Under the work surface of our fume hood goes a loose tray that catches spills. It must hold 2 litres, stand ethanol and bleach, and lift out for cleaning.

Its bay is 764 mm wide between the side walls and 544 mm deep from back panel to sill. The floor of the bay is the bench, which is the datum for heights. Along the front, the sill offers a ledge 7 mm wide at 19 mm, and the sill's top is at 22 mm.

The work surface is a toughened glass pane, 680 × 460 × 6 mm and 4.7 kg, which lies loose in the middle of the tray with glassware on it. The tray has to hold it off the floor so that liquid can run underneath. Users lift the pane out by its front edge with their fingers. Rooms run from 15 to 40 °C. Yearly need: 2,000.

HDPE stands both cleaners, and a wide shallow dish suits vacuum forming, here with a 3 mm wall. The tray is 758 × 539 mm, which leaves 6 and 5 mm of play in the bay. It needs some of that: from 20 to 40 °C it grows 180e-6 × 758 × 20 = 2.7 mm in length.

The floor lies on the bench and the front rim on the sill's ledge, flush with the sill at 22 mm. Nine pads, 5 mm high, carry the glass. About 1.6 litres fit up to its underside (5 mm × 0.33 m²), and the tray holds over 4 litres to the rim.

Three sides slope gently, 30 mm out over 19 mm of height. The front takes only 13 mm, which leaves 21 mm for fingers beside the pane's lower edge; the gentler slope would leave 11 mm. Radii of 5 mm round the floor and 8 mm at the rim help the sheet to form and the tray to wipe clean.

CAD program (CadQuery, mm):

```python
"""Spill tray."""

from math import atan2, radians, tan
import cadquery as cq

WALL = 3
TRAY_L, TRAY_W, TRAY_H = 758, 539, 22  # 6 and 5 of play in its bay; it grows 2.7 and 1.9 at 40 C
TRAY_RIM, TRAY_FRONT = (6, 36), (9, 22)  # where the slope begins and ends; the steep front leaves room for fingers
TRAY_PAD_D, TRAY_PAD_H, TRAY_PAD_SLOPE, TRAY_PAD_PITCH = 30, 5, 30, (300, 190)  # hold the glass clear of a spill


def tray_solid(depth, margin=0):
    """All that lies under the tray's upper face, when that face is lowered by depth."""
    shift, front_shift = (depth * tan(atan2(TRAY_H - WALL, foot - lip) / 2) for lip, foot in (TRAY_RIM, TRAY_FRONT))
    pad_r = TRAY_PAD_D / 2 - depth * tan(radians(TRAY_PAD_SLOPE / 2))

    sections = []
    for inset, front, z in zip(TRAY_RIM, TRAY_FRONT, (TRAY_H, WALL)):
        inset, front = inset - shift, front - front_shift
        section = cq.Sketch().rect(TRAY_L - 2 * inset, TRAY_W - inset - front).vertices().fillet(14 + shift)
        sections.append(section.moved(cq.Location((0, (front - inset) / 2, z - depth))))
    hollow = cq.Workplane("XY").placeSketch(*sections).loft(ruled=True)

    block = (
        cq.Workplane("XY", origin=(0, 0, -TRAY_H - depth))
        .box(TRAY_L + margin, TRAY_W + margin, 2 * TRAY_H, centered=(True, True, False))
        .cut(hollow)
    )
    lip_edges = block.faces(">Z").val().innerWires()[0].Edges()
    block = block.newObject(lip_edges).fillet(8 - depth)

    pad = cq.Solid.makeCone(pad_r + TRAY_PAD_H / tan(radians(TRAY_PAD_SLOPE)), pad_r, TRAY_PAD_H)
    pads = (
        cq.Workplane("XY", origin=(0, 0, WALL - depth))
        .rarray(*TRAY_PAD_PITCH, 3, 3)
        .eachpoint(lambda loc: pad.moved(loc))
    )
    block = block.union(pads)
    block = block.faces("|Z").faces(">Z[-2]").edges().fillet(20 - depth)
    return block.faces("|Z").faces(">Z[1]").edges().fillet(5 + depth)


result = tray_solid(0).cut(tray_solid(WALL, 10))
```
